- Keeps servo leads in the groove under a rover's swinging beam.
- Datum: beam's pivot on the body wall; x outward, y along the beam.
- Beam underside: flat, x = 3 to 18, between servo frames that begin at y = ±67.5.
- Groove: x = 7 to 11.4, ending at y = ±61.5.
- A round hub stands out below the flat up to x = 7, within y = ±9.9.
- Pilots for 2.9 mm screws at (14.6, ±42).
- At y = ±53 a flat lead, about 3.3 x 1.1, leaves downward to each wheel. The leads are in place before the cover goes on.
- No load but a tug on a lead. Sand, dry.
- Needed: 20 a year, two on each rover.

With nothing to carry, this is a flat PLA strip 2 mm thick, 15 mm wide and 135 mm long. It fills the beam's underside between the servo frames.

The wheel leads are already in place, so closed holes would mean threading plugs. Two slots 8 mm wide are open toward the body instead, and the cover slips on over the leads. A notch clears the hub by 0.3 mm outward and about 0.6 mm at each side.

Two lugs, 4 mm wide and 1 mm high, enter the 4.4 mm groove. They stop 0.3 mm short of its ends and so place the strip both ways before the screws go in. The two 3.3 mm holes lie outside the groove, where the beam is solid. The strip prints on its flat face with the lugs up, and needs no support.

The model, in CadQuery:

```python
"""Side cable cover, the way up it is fitted: x and y from the beam's pivot, z up from the strip's lower face, 10.5 mm below the pivot."""

import cadquery as cq

FRONT_BASE = 160
FIT = 0.3
CLEAR = 3.3
BEAM_X = (3, 18)
GROOVE_X = (7, 11.4)
CRADLE_W = 25
BOGIE_RING_X = (0.8, 7)
LID_T = 2
SIDE_COVER_SCREW = (14.6, 42)
LOOP_Y = 53
BASE = (True, True, False)
SIDES = (-1, 1)

end = FRONT_BASE / 2 - CRADLE_W / 2

cover = cq.Workplane("XY", origin=(BEAM_X[0], 0, 0)).box(
    BEAM_X[1] - BEAM_X[0], 2 * end, LID_T, centered=(False, True, False)
)
ring_notch = cq.Workplane("XY").box(BOGIE_RING_X[1] + FIT, 21, LID_T, centered=(False, True, False))

# open to the side, so that the cover goes on over the drive leads
loops = (
    cq.Workplane("XY")
    .pushPoints([(GROOVE_X[1] - 15 / 2, s * LOOP_Y) for s in SIDES])
    .box(15, 8, LID_T, centered=BASE)
    .edges("|Z")
    .fillet(2)
)

# these locate it in the groove
tabs = (
    cq.Workplane("XY", origin=(0, 0, LID_T))
    .pushPoints([(sum(GROOVE_X) / 2, s * (end - (10 + 6 + FIT) / 2)) for s in SIDES])
    .box(GROOVE_X[1] - GROOVE_X[0] - 0.4, 10 - 6 - FIT, 1, centered=BASE)
)

screw_holes = (
    cq.Workplane("XY")
    .pushPoints([(SIDE_COVER_SCREW[0], s * SIDE_COVER_SCREW[1]) for s in SIDES])
    .circle(CLEAR / 2)
    .extrude(LID_T)
)

result = cover.cut(ring_notch).cut(loops).union(tabs).cut(screw_holes)
```
